A 2.7 kg battery lies on a flat plate in a sealed box aboard a float. Hold it there when the craft is lifted, knocked or tipped over: count on 80 N in any direction.

- Datum: the middle of the battery's underside, on the plate.
- Battery: 167 (x) x 181 (y) x 77 mm high. Its terminals stand on one x face, 58 to 72 mm either side of the middle, so keep that part free.
- The plate has M4 threads at y = 107 and -107 mm, and ends at y = 134 and -134.
- A fuse holder begins 25 mm to one side of the threads' line.
- Leads pass 7 mm above the battery and 7 mm off one y side.

The air inside is dry. Five a year.

One bent piece does the whole job. It is a cross of 2 mm 5052-H32, laser-cut and folded, with arms 30 mm wide. That passes the fuse holder by 10 mm and lies well under the leads.

The long arms run over the top, down both y sides and out into 26 mm feet on the M4 threads. The short arms end in lips that reach 16 mm down the x faces, between the terminals. So the battery is held upward by the top, and sideways by arms and lips, with 0.3 mm of play at each of its four sides.

When the battery pulls upward, each foot takes 40 N at 15 mm from its screw: 600 N mm on a section of 30 x 2² / 6 = 20 mm³, or 30 MPa. Pushed endways, a lip sees at most 80 x 16 / 20 = 64 MPa. The sheet yields near 190.

The model, in build123d:

```python
"""Battery strap."""

import functools
from build123d import *

CLEAR = {2: 2.4, 2.2: 2.6, 2.5: 2.7, 2.9: 3.2, 3: 3.4, 3.5: 4, 4: 4.5, 4.2: 4.5, 5: 5.5, 6: 6.6}
BATTERY = (167, 181, 77)
STRAP_W, STRAP_T, STRAP_FOOT, STRAP_LIP, STRAP_PLAY, STRAP_HOLE_Y = 30, 2, 26, 16, 0.3, 107


def outline(*points, on=Plane.XY):
    """A polygon; a third number rounds that corner."""
    with BuildSketch(on) as shape:
        Polygon(*[p[:2] for p in points], align=None)
        for x, y, *radius in points:
            if radius:
                fillet(shape.vertices().sort_by_distance((x, y, 0))[0], radius[0])
    return shape.sketch


def symmetric(*half, on=Plane.XY):
    """The outline of which the right half is given."""
    return outline(*half, *[(-p[0], *p[1:]) for p in reversed(half)], on=on)


@functools.cache
def make_battery_strap():
    """A hat that draws the battery down on its plate, with a lip over each of its ends."""
    t, top = STRAP_T, BATTERY[2]
    end, side = (size / 2 + STRAP_PLAY for size in BATTERY[:2])
    with BuildPart() as strap:
        extrude(symmetric((side, top, t), (side, 0, 2 * t), (side + STRAP_FOOT, 0), (side + STRAP_FOOT, t), (side + t, t, t), (side + t, top + t, 2 * t),
            on=Plane.YZ), STRAP_W / 2, both=True)
        extrude(symmetric((end, top, t), (end, top - STRAP_LIP), (end + t, top - STRAP_LIP), (end + t, top + t, 2 * t), on=Plane.XZ), STRAP_W / 2, both=True)
        with PolarLocations(STRAP_HOLE_Y, 2, 90):
            Hole(CLEAR[4] / 2, 2 * t)
    return strap.part


result = make_battery_strap()
```
